Two hollow arms carry a crawler's dredging head. Each arm has two flat side plates, 3.04 mm thick, with 21.9 mm between them, and it needs an edge that joins them into a closed box. We build 60 machines, so 120 a year.

The plates' free edge runs through these points, in mm from the auger's axis, y rearward and z up: (416, -121) on the pump's seat, (522, -50), (522, 20), (410, 262), (287, 292), and (57, 144) on the hood's cross beam. Its corners have an outer radius of 15 mm. The edge piece may not stand proud of the plates.

A hinge pin through the plates at (477, 0) takes up to 20 kN from the lift cylinder. Its boss has a radius of 28 mm. The arm works in silty water, down to 20 m deep.

Two thin plates on their own would buckle sideways under the hinge's load. A strip between their edges turns them into a box and acts as its flange.

I use one strip of 3.04 mm S235, the plates' own thickness, so that it welds to them evenly. It is 21.9 mm wide, laser-cut, bent four times, and painted with the head. One bent strip replaces five short ones and saves four welds across the flange.

The inner bend radius is 12 mm, which with the thickness gives the 15 mm of the plates' corners, so the strip lies flush with their edge. At the hinge its inner face is 42 mm from the pin's centre, clear of the boss.

The front end stops 3 mm short of the beam. That takes up the error of four bends and leaves a gap for the weld.

Without holes, the strip would shut the arm airtight, and the plates don't bear that. At 20 m the water presses with 0.2 MPa, and in one arm a circle of plate 340 mm across stands free: 0.75 × 0.2 × 170² / 3.04² = 470 MPa at its edge, twice the 235 MPa at which S235 yields. So the strip has two 10 mm holes, which let the water in and out: one 15 mm from the pump's seat, the other 25 mm behind the corner at (287, 292). Cavity wax goes in through them after painting.

CAD program (CadQuery, mm):

```python
"""Arm rim, seen from the side: from the auger's axis, x is the brief's y (rearward) and y its z (up); z runs across the arm."""

from math import cos, radians, sin
import cadquery as cq


def polar(r, angle, about=(0, 0)):
    return about[0] + r * cos(radians(angle)), about[1] + r * sin(radians(angle))


T3 = 3.04
T13 = 12.7
Z = cq.Vector(0, 0, 1)
ARM_X = (177, 205)
HOOD_R = 105
HOOD_TOP = 48
BEAM_AT = 41
BEAM_H = 40
ARM_LINE = [(522, -50), (522, 20), (410, 262), (287, 292)]
ARM_BEND = 12
FLOOD_D, FLOOD_AT = 10, (15, 25)  # holes that let the water in and out: so far from the pump's seat, and behind the top corner
PUMP = (308, -40)
PUMP_LEAN = 15
VOLUTE_HALF = 50


def shifted(line, by):
    """The open line moved to its left."""
    points = [cq.Vector(*p) for p in line]
    lefts = [Z.cross(b - a).normalized() for a, b in zip(points, points[1:])]
    moves = [lefts[0], *[(a + b) * (1 / (1 + a.dot(b))) for a, b in zip(lefts, lefts[1:])], lefts[-1]]
    return [(p + m * by).toTuple()[:2] for p, m in zip(points, moves)]


def from_pump(y, z):
    return polar(z, 90 - PUMP_LEAN, polar(y, -PUMP_LEAN, PUMP))


def on_top(out, up):
    """A point so far out from the hood's flat top, and so far up it."""
    return polar(up, HOOD_TOP + 90, polar(HOOD_R + out, HOOD_TOP))


BEAM_EDGE = on_top(BEAM_H, BEAM_AT + T13)


def arm_line():
    return [from_pump(125, -VOLUTE_HALF), *ARM_LINE, BEAM_EDGE]


def make_arm_rim():
    width = ARM_X[1] - ARM_X[0] - 2 * T3
    *line, toe = arm_line()
    end = cq.Vector(*toe) + (cq.Vector(*line[-1]) - cq.Vector(*toe)).normalized() * 3
    near = [*line, (end.x, end.y)]
    far = shifted(near, T3)
    part = cq.Workplane("XY").polyline(near + far[::-1]).close().extrude(width)

    # bends: inner faces, then outer faces
    for corners, r in ((far[1:-1], ARM_BEND), (near[1:-1], ARM_BEND + T3)):
        middles = [cq.Vector(x, y, width / 2) for x, y in corners]
        part = (
            part.edges("|Z")
            .filter(lambda e: any((e.Center() - m).Length < 0.01 for m in middles))
            .fillet(r)
        )

    for start, following, run in zip((line[0], line[-1]), (line[1], line[-2]), FLOOD_AT):
        way = (cq.Vector(*following) - cq.Vector(*start)).normalized()
        centre = cq.Vector(*start) + way * run + Z * (width / 2)
        hole = (
            cq.Workplane(cq.Plane(centre, Z, Z.cross(way)))
            .circle(FLOOD_D / 2)
            .extrude(2 * T3, both=True)
        )
        part = part.cut(hole)
    return part


result = make_arm_rim()
```
